A drone's flight controller sits on top of its hub, between two open hatches. Design what shields it from dust and knocks; it need not seal.

- Datum: hub centre on the flat top plate, nose toward −y.
- The hatches lie in an eight-sided area 170 mm across flats, a square with its corners cut by 32 mm.
- The controller is 70 mm square and 30 mm high, centred.
- M3 threaded posts stand under the plate at (±95, ±56) mm.
- Other screw heads and fittings leave the plate free to 105 mm from the centre in x and y.
- A lead 4 mm thick enters at the nose side.
- The user must see which way the nose points.
- It comes off often for access to plugs, and 200 are needed a year.

Two hundred light shells a year suit vacuum forming: one raised tool, and a trim afterwards. ABS sheet of 1.5 mm forms easily, takes knocks and ends up about 1.3 mm thick.

The wall is an octagon 178 mm across flats, so it stands just outside the hatches. It leans 3 degrees to release from the tool. Above it a four-sided roof rises to a flat 86 mm square at 37 mm, which gives the controller 35.7 mm of height over its whole plan. Outside edges have a 3.5 mm radius so that the sheet doesn't thin sharply.

A 2 mm lip stiffens the foot and widens into four ears with 3.2 mm holes over the posts. The lead passes through a notch 5 mm wide and 6 mm high. A shallow dimple in the roof, 14 x 5 mm, marks the nose and comes free with the forming.

The model, in build123d:

```python
"""Cover."""

from math import atan2, cos, radians, sin, tan
from build123d import *

M25, M3, M4 = 2.5, 3, 4
CLEAR = {M25: 2.7, M3: 3.2, M4: 4.3}
CORNER_R = 2
STRUT_X = 110
STRUT_Y = 56
FLANGE_PITCH = 15
COVER_HALF, COVER_FLAT, COVER_EAVE, COVER_H, COVER_TOP = 89, 55, 22, 37, 43
COVER_T = 1.3
COVER_DRAFT = 3
COVER_EDGE_R = 3.5
COVER_LIP, COVER_EAR_D, COVER_NOTCH = 2, 9, (5, 6)
ARROW_Y, ARROW_SIZE, ARROW_DEPTH = -68, (14, 5), 0.6
UP = (Align.CENTER, Align.CENTER, Align.MIN)


def quartered(x, y):
    return [(x, y), (-x, y), (-x, -y), (x, -y)]


COVER_HOLES = quartered(STRUT_X - FLANGE_PITCH, STRUT_Y)


def octagon(grown=0.0):
    with BuildSketch(mode=Mode.PRIVATE) as plan:
        Rectangle(2 * (COVER_HALF + grown), 2 * (COVER_HALF + grown))
        chamfer(plan.vertices(), COVER_HALF - COVER_FLAT + grown * (1 - tan(radians(22.5))))
    return plan.sketch


def cover_form(inset):
    """An octagonal wall under a four-sided roof, that far inside the cover's skin."""
    slope = atan2(COVER_H - COVER_EAVE, COVER_HALF - COVER_TOP)
    top_z, top_half = COVER_H - inset, COVER_TOP - inset * tan(slope / 2)
    with BuildPart(mode=Mode.PRIVATE) as form:
        with BuildSketch():
            Rectangle(2 * (top_half + top_z / tan(slope)), 2 * (top_half + top_z / tan(slope)))
        with BuildSketch(Plane.XY.offset(top_z)):
            Rectangle(2 * top_half, 2 * top_half)
        loft(ruled=True)
        extrude(octagon(-inset), amount=COVER_H + 1, taper=COVER_DRAFT, mode=Mode.INTERSECT)
        fillet([e for e in form.edges() if e.center().Z > 1], COVER_EDGE_R - inset)
        arrow_z = COVER_H - (-ARROW_Y - COVER_TOP) * tan(slope)
        roof = Plane(origin=(0, ARROW_Y, arrow_z), x_dir=(1, 0, 0), z_dir=(0, -sin(slope), cos(slope)))
        with BuildSketch(roof.offset(-inset)):  # the dimple that marks the nose
            RectangleRounded(*(side + inset for side in ARROW_SIZE), CORNER_R + inset / 2)
        extrude(amount=-ARROW_DEPTH, mode=Mode.SUBTRACT)
    return form.part


def cover_flange():
    with BuildSketch(mode=Mode.PRIVATE) as flange:
        add(octagon(COVER_LIP))
        fillet(flange.vertices(), COVER_EDGE_R + COVER_LIP)
        with Locations((0, STRUT_Y), (0, -STRUT_Y)):
            SlotCenterToCenter(2 * COVER_HOLES[0][0], COVER_EAR_D)
        offset(amount=CORNER_R)
        offset(amount=-CORNER_R)
    return flange.sketch


with BuildPart() as cover:
    add(cover_form(0))
    extrude(cover_flange(), amount=COVER_T)
    add(cover_form(COVER_T), mode=Mode.SUBTRACT)
    with Locations(*COVER_HOLES):
        Hole(CLEAR[M3] / 2)
    with Locations((0, -COVER_HALF)):
        Box(COVER_NOTCH[0], 4 * COVER_NOTCH[0], COVER_NOTCH[1], align=UP, mode=Mode.SUBTRACT)

result = cover.part
```
